Behind the rotor of our tilling robot hangs a flap that levels the soil. Two spring rods press it down, and each needs an upper stop, so 400 stops a year.

Each rod is 12 mm across. A coil spring with an inside diameter of 18 mm surrounds it, between two M12 washers with 13 mm holes. With the flap down, the washers' facing sides are 290 mm apart. As the flap rises they close in, and at 85°, where it must stop, they are 182.6 mm apart. The spring must keep working freely all the way.

A heap of soil that pushes the flap's edge up with 1 kN puts 2 kN on each stop, along the rod. Soil and water get everywhere here.

The only free space is between rod and spring, a ring from 12 to 18 mm. A loose piece of tube fits there and stops the flap by its length alone: 182.6 mm, so that the washers land on its ends at 85°. It needs no fastening, since rod and washers keep it in place.

I choose tube of 16 x 1.5 mm. Its 13 mm bore slides on the rod with 1 mm of play, and the spring has 1 mm of room all round, so a little grit does not jam it. Its wall bears fully on the washer, outside the 13 mm hole.

The section is 68 mm², and 2 kN gives 29 MPa, so mild steel S235 is ample. The rod inside keeps the tube from buckling. It is sawn to length and zinc-plated against the wet.

CAD program (build123d, mm):

```python
"""Stop sleeve."""

import math
from build123d import *

def polar(r, degrees, centre=(0, 0)):
    return centre[0] + r * math.cos(math.radians(degrees)), centre[1] + r * math.sin(math.radians(degrees))


ON = (Align.CENTER, Align.CENTER, Align.MIN)
HOOD = [(-280, -55), (-280, 118), (-245, 160), (-110, 195), (170, 150)]
FLAP_EDGE = 9
FLAP_ANGLE = -60
FLAP_SWING = 85
FLAP_AT = polar(FLAP_EDGE, -20, HOOD[-1])
FLAP_LEVER = (80, 25)
ROD_FOOT, ROD_FOOT_UP = [polar(FLAP_LEVER[0], FLAP_ANGLE + FLAP_LEVER[1] + swing, FLAP_AT) for swing in (0, FLAP_SWING)]
ROD_HEAD = (FLAP_AT[0] - 10, FLAP_AT[1] + 270)
TRUNNION = 30
ROD_SPAN_UP = math.dist(ROD_FOOT_UP, ROD_HEAD)
STOP_SLEEVE = (16, 1.5, ROD_SPAN_UP - TRUNNION - 5)


def level(points, z):
    return [(x, y, z) for x, y in points]


def post(d, z0, z1, points=((0, 0),), mode=Mode.ADD):
    with Locations(*level(points, z0)):
        Cylinder(d / 2, z1 - z0, align=ON, mode=mode)


def coil(outside, wire, length):
    with BuildPart() as spring:
        post(outside, 0, length)
        Hole(outside / 2 - wire)
    return spring.part


result = coil(*STOP_SLEEVE)
```
